- Housing of a 60 mm axial fan, three per module, 60,000 a year.
- Datum: outlet face, z along the axis towards the inlet.
- Outside: standard 60 x 60 x 38 mm, four 4.5 mm holes on a 50 mm square at both faces. Rubber dampers snap through them with a 2.8 mm neck and need room for a 5.4 mm bead behind.
- Rotor: 56 mm across the blades, from z 15.5; hub 33 mm across, from z 13.5; seven blades, 16,000 rpm.
- Brass bearing tube: 11 mm foot starting at z 3, with a groove 0.9 mm wide and 0.4 mm deep from z 7.2. It must stay central.
- Motor driver board: 28.5 mm across, at z 10.
- Four leads, two of 1.5 mm and two of 1 mm, leave downwards at the outlet face, where a soft seal presses.
- Air swirls off the blades and should leave straight. UL 94 V-0, 40 °C.

Blade clearance depends on tube and duct being in line, so I mould the frame round the tube in one shot. PBT-GF30 V0 is stiff enough for a duct wall of 1.0 to 1.4 mm.

The duct widens from 56.8 mm at the outlet to 57.6 mm at the inlet. That is the draft, and it leaves the blades 0.56 mm at the tightest place. Under each vane, though, the outlet half of the mould has to shape the walls, and there this slope and the base's would run the wrong way: each wall would hook behind the steel by up to 0.1 mm. So beneath the vanes both walls carry pads, 0.1 to 0.3 mm proud, that are drafted the other way: the gap between them widens towards the outlet by 0.6° a side. Between the two flanges the outside is cut back to the duct, which gives the dampers' beads their room. Plastic fills the tube's groove and locks it lengthways.

Eight curved vanes hold the motor base and turn the air towards the axis. Where it enters they lean 36° from the axis at the base and 52° at the duct, and they curve on to 1° where it leaves, which is left as draft. If they ended at 17° and 30°, they would take out only some 14° of swirl. Their thickness is an even 1.2 mm, set square to the curve; a crown thicker than the edges would use up that draft. The air itself turns less than its vanes: by Carter's rule it still leaves some 10° off the axis at the base and 20° at the duct. Twice as many vanes would still leave 14° at the duct, and vanes that ended past the axis would hook in the mould, so whether this is straight enough is for the lead engineer to say. The ninth place, at the bottom, is a strut with a channel 5.4 mm wide and 1.7 mm deep, which takes the four leads side by side, flush with the outlet face. Nine places and seven blades share no factor, so the blades do not all pass vanes together. The base is 33 mm across like the hub, and ends 1 mm below it.

CAD program (CadQuery, mm):

```python
"""Fan frame."""

from math import radians, tan
import cadquery as cq

EDGE = 0.5
DRAFT = 0.6
SLOPE = tan(radians(DRAFT))
FAN, FAN_T, HOLE_PITCH, FAN_HOLE = 60, 38, 50, 4.5  # standard 60 mm fan
FLANGE_T, FLANGE_R, DUCT_OD, DUCT_ID = 3, 4, 59.6, 56.8
BASE_H, BASE_WALL, SEAT_D, SEAT_H, WELL_D = 12.5, 1.5, 16, 9, 13
STRUT_W = 7.6
STRUT_H = 3
CHANNEL_W = 5.4
CHANNEL_H = 1.7
VANES, VANE_T, VANE_Z = 9, 1.2, (1.5, 9.5)
VANE_CUTS = [(15, 34), (30, 54)]  # radius, lean from the axis at the inlet edge
VANE_END = 1  # lean at the outlet edge, left as draft
PAD_H = 0.1  # least height of the pads beneath the vanes
PARTING = tan(radians(3))  # slope where the halves of the mould meet beside the pads
HUB_D = 33
TUBE_Z = (3, 25)
TUBE_FOOT = 11
LOCK_Z = 7.2
LOCK_W = 0.9
LOCK_H = 0.4


def turned(*profile):
    """A solid of revolution about z from points (radius, z)."""
    return cq.Workplane("XZ").polyline(profile).close().revolve(360, (0, 0, 0), (0, 1, 0))


def ring(outer, inner, low, high):
    return turned((inner / 2, low), (outer / 2, low), (outer / 2, high), (inner / 2, high))


def vane_side(lean, out):
    """Outlet edge, crown and inlet edge of a vane's side, at the distance out from its mean line and square to it."""
    low, high = VANE_Z
    rise, chord, bow = high - low, tan(radians((lean + VANE_END) / 2)), tan(radians((lean - VANE_END) / 4))
    mean = [(rise * chord / 2, low), (rise * bow / 2, (low + high + rise * chord * bow) / 2), (-rise * chord / 2, high)]
    slopes = [tan(radians(VANE_END)), chord, tan(radians(lean))]
    return [(u + out / (1 + s * s) ** 0.5, z + out * s / (1 + s * s) ** 0.5) for (u, z), s in zip(mean, slopes)]


def through(outlines):
    """A solid along +x through an outline at each of the vane's cuts: three points of an arc, then the other corners."""
    wires = []
    for (radius, _), (start, crown, end, *corners) in zip(VANE_CUTS, outlines):
        wire = cq.Workplane("YZ", origin=(radius, 0, 0)).moveTo(*start).threePointArc(crown, end)
        for corner in corners:
            wire = wire.lineTo(*corner)
        wires.append(wire.close().val())
    return cq.Workplane(obj=cq.Solid.makeLoft(wires, True))


def make_vane(inner, outer):
    """A curved vane along +x, trimmed to the ring between two diameters, with the pads beneath it on base and duct."""
    blocks, hollows = [], []
    for _, lean in VANE_CUTS:
        upper, lower = (vane_side(lean, way * VANE_T / 2) for way in (1, -1))
        tail, nose = upper[0], lower[2]  # here the halves of the mould meet
        blocks.append([*upper, nose, (nose[0] - PARTING * (nose[1] + 1), -1), (tail[0] + PARTING * (tail[1] + 1), -1)])
        hollows.append([*lower, (nose[0] - 5, -2), (tail[0] + 5, -2), tail])
    # The gap between the pads widens towards the outlet, where its steel is drawn out
    base, duct, top = HUB_D / 2 + PAD_H, DUCT_ID / 2 - PAD_H, VANE_Z[1]
    gap = turned((base - SLOPE, -1), (duct + SLOPE, -1), (duct - SLOPE * top, top), (base + SLOPE * top, top))
    return through(blocks).intersect(ring(outer, inner, 0, FAN_T)).cut(through(hollows).intersect(gap))


def waist():
    """The room between the fan's flanges, drafted to both sides."""
    thin = FLANGE_T - SLOPE * FAN
    return (
        cq.Workplane("XZ")
        .polyline([(0, FLANGE_T), (FAN, thin), (FAN, FAN_T - thin), (0, FAN_T - FLANGE_T), (-FAN, FAN_T - thin), (-FAN, thin)])
        .close()
        .extrude(FAN, both=True)
    )


frame = (
    cq.Workplane("XY")
    .box(FAN, FAN, FAN_T, centered=(True, True, False))
    .edges("|Z")
    .fillet(FLANGE_R)
    .faces(">Z")
    .workplane(origin=(0, 0, FAN_T))
    .rarray(HOLE_PITCH, HOLE_PITCH, 2, 2)
    .hole(FAN_HOLE)
    .cut(waist())
    .union(cq.Workplane("XY").circle(DUCT_OD / 2).extrude(FAN_T))
    .cut(turned((0, 0), (DUCT_ID / 2, 0), (DUCT_ID / 2 + SLOPE * FAN_T, FAN_T), (0, FAN_T)))
)

# Motor base, with the seat of the bearing tube
outer, inner = HUB_D / 2, HUB_D / 2 - BASE_WALL - SLOPE * BASE_H
base = turned(
    (WELL_D / 2, 0), (outer, 0), (outer - SLOPE * BASE_H, BASE_H), (inner + SLOPE * BASE_H, BASE_H), (inner, CHANNEL_H),
    (SEAT_D / 2, CHANNEL_H), (SEAT_D / 2 - SLOPE * SEAT_H, SEAT_H), (TUBE_FOOT / 2, SEAT_H), (TUBE_FOOT / 2, TUBE_Z[0]), (WELL_D / 2, TUBE_Z[0]),
)
frame = frame.union(base).union(ring(TUBE_FOOT, TUBE_FOOT - 2 * LOCK_H, LOCK_Z, LOCK_Z + LOCK_W))

# Fixed vanes; in place of the lowest, a strut carries the leads
vane = make_vane(HUB_D - BASE_WALL, DUCT_ID + BASE_WALL)
for i in range(1, VANES):
    frame = frame.union(vane.rotate((0, 0, 0), (0, 0, 1), i * 360 / VANES - 90))

strut = (
    cq.Workplane("XY")
    .box(STRUT_W, DUCT_OD / 2 - inner - EDGE, STRUT_H, centered=(True, False, False))
    .translate((0, EDGE - DUCT_OD / 2, 0))
)
channel = (
    cq.Workplane("XY")
    .box(CHANNEL_W, FAN, CHANNEL_H, centered=(True, False, False))
    .translate((0, -SEAT_D / 2 - 2 - FAN, 0))
)

result = frame.union(strut).cut(channel)
```
